Battery and electronics of a delivery robot slide out through its back on trays. Design the back wall of the base shell round that opening.

Datum: centre line, heights above the floor. The wall's outer face is 255 mm behind the robot's middle. It joins side panels whose rounded corners end at x = ±165. The cabinet's outer wall ends above this one, at 357.5, and must not touch the shell. The shell rests on a plate at 120, with M4 screws from below at x ±90, 239 behind the middle.

The trays are 284 wide over their ears. With their load they fill the heights from 144 to 304, and leads pass above them up to about 335. A flat cover closes the opening, with M4 screws from outside at x 0 and ±135, heights 133 and 339. Dealers take it off often. 300 a year, indoors.

The opening settles this wall. I make it 290 x 190, from height 141 to 331. That leaves 3 mm beside the tray ears, 3 mm under the lowest tray, and room above to reach the leads.

Little sheet is left round it: 20 mm at each side, 21 below and 25.5 above. In 1.5 mm DC01 these strips would be weak alone. But the sides are welded to the rounded corners, the bottom is folded into a 23 mm lip, and the screwed cover ties the rest together.

The cover comes off often, and 1.5 mm is too thin for a lasting M4 thread. Six clinch nuts sit behind the strips, and two more in the lip take the screws from below. The top edge stops at 356.5, 1 mm under the cabinet's wall. The piece is laser-cut with 8 mm corners in the opening, folded once on the brake, then welded and powder-coated with the shell.

The part in CadQuery (millimetres):

```python
"""Shell back."""

import cadquery as cq

HALF_W, HALF_L = 180, 255
SKIRT = 120  # lower edge of the shell, top of the bottom plate
SEAM, SEAM_GAP = 357, 1  # between chassis and cabinet
CORNER = 15  # upright corners of the shell
THIN = 1.5
CLINCH = {3: (4.2, 6.3, 1.5), 4: (5.4, 7.9, 2), 5: (6.4, 8.7, 2), 6: (8.7, 11, 4)}  # shank, body, height
COVER_LAP = 16  # of every hatch; its screws stand in the middle of the lap
SHELL_LIP, SHELL_BOLTS = 232, [(x, y) for y in (-239, 239) for x in (-90, 90)]
HATCH = (290, 190)
HATCH_Z = 236
COVER_BOLTS = [(x, HATCH_Z + k * (HATCH[1] + COVER_LAP) / 2) for k in (-1, 1) for x in (-135, 0, 135)]


def holes(plane, origin, d, points, depth=14):
    """Round holes square to the plane, reaching half of depth to each side of the points."""
    return cq.Workplane(plane, origin=origin).pushPoints(points).circle(d / 2).extrude(depth / 2, both=True)


SHELL_TOP = SEAM - SEAM_GAP / 2


def make_shell_back():
    bend = 2 * THIN  # outer radius of the fold
    back = (
        cq.Workplane("YZ")
        .moveTo(SHELL_LIP, SKIRT)
        .lineTo(HALF_L - bend, SKIRT)
        .tangentArcPoint((HALF_L, SKIRT + bend), relative=False)
        .lineTo(HALF_L, SHELL_TOP)
        .lineTo(HALF_L - THIN, SHELL_TOP)
        .lineTo(HALF_L - THIN, SKIRT + bend)
        .tangentArcPoint((HALF_L - bend, SKIRT + THIN), relative=False)
        .lineTo(SHELL_LIP, SKIRT + THIN)
        .close()
        .extrude(HALF_W - CORNER, both=True)
    )
    hatch = (
        cq.Workplane("XZ", origin=(0, HALF_L, HATCH_Z))
        .rect(*HATCH)
        .extrude(THIN)
        .edges("|Y")
        .fillet(8)
    )
    return (
        back.cut(hatch)
        .cut(holes("XY", (0, 0, SKIRT), CLINCH[4][0], [(x, y) for x, y in SHELL_BOLTS if y > 0]))
        .cut(holes("XZ", (0, HALF_L, 0), CLINCH[4][0], COVER_BOLTS))
    )


result = make_shell_back()
```
